Four of these a year form the long corners of a combat robot's welded frame, two a side, one above the other. Each runs between a front plate and a rear bulkhead that stand 822 mm apart. Measured from its front end, it carries 14 mm round threaded bushes at 59, 120, 551 and 629 mm, all with vertical axes, for shell mounts and battery holders. Cross tubes 30 mm wide are welded to its inner side. When the lifter jams at full torque, its 12 kN pull is shared by the two lower members, so each takes 6 kN along its length. One pattern should serve all four places, and mass is tight.

The load is mostly along the piece and other tubes meet it side-on, so a closed rectangular section suits. I use S355 tube, 25 x 15 mm with a 1.5 mm wall, which welds without special care. It is sawn to 822 mm.

The four bush holes are drilled 14.4 mm through both walls, so the bush can be welded above and below and the same piece works in upper and lower positions. The 25 mm width leaves 5.3 mm beside each hole. The full section is about 108 mm2 and a hole takes 43 mm2 of it. At 6 kN the remaining 65 mm2 sees 93 MPa, about a quarter of yield.

The part in CadQuery (millimetres):

```python
"""Rail, drawn about its middle, with x to the rear. The x values in the constants count from a point 42 mm ahead of its front end."""

import cadquery as cq

SIDES = (-1, 1)
LID_L = 892
REAR_T = 5
REAR_BACK = LID_L - REAR_T
MOUNT_H = 20
RAIL_MOUNT_X = (101, 162)
RAIL_W = 25
TUBE_H = 15
TUBE_WALL = 1.5
TUBE_R = 2
THIN = 3
BUSH_OD = 14
FRAME_X0, FRAME_X1 = 42, REAR_BACK - MOUNT_H - THIN
PACK_X = 632
BOX_BOLT_X = 39
RAIL_X = (FRAME_X0 + FRAME_X1) / 2
RAIL_BUSHES = [*RAIL_MOUNT_X, *[PACK_X + way * BOX_BOLT_X for way in SIDES]]
WELD_PLAY = 0.4


def tube(width, length):
    bore = (
        cq.Workplane("XY")
        .box(length, width - 2 * TUBE_WALL, TUBE_H - 2 * TUBE_WALL)
        .edges("|X")
        .fillet(TUBE_R - TUBE_WALL)
    )
    return cq.Workplane("XY").box(length, width, TUBE_H).edges("|X").fillet(TUBE_R).cut(bore)


rail = (
    tube(RAIL_W, FRAME_X1 - FRAME_X0)
    .faces(">Z")
    .workplane(origin=(0, 0, 0))
    .pushPoints([(x - RAIL_X, 0) for x in RAIL_BUSHES])
    .hole(BUSH_OD + WELD_PLAY)
)

result = rail
```
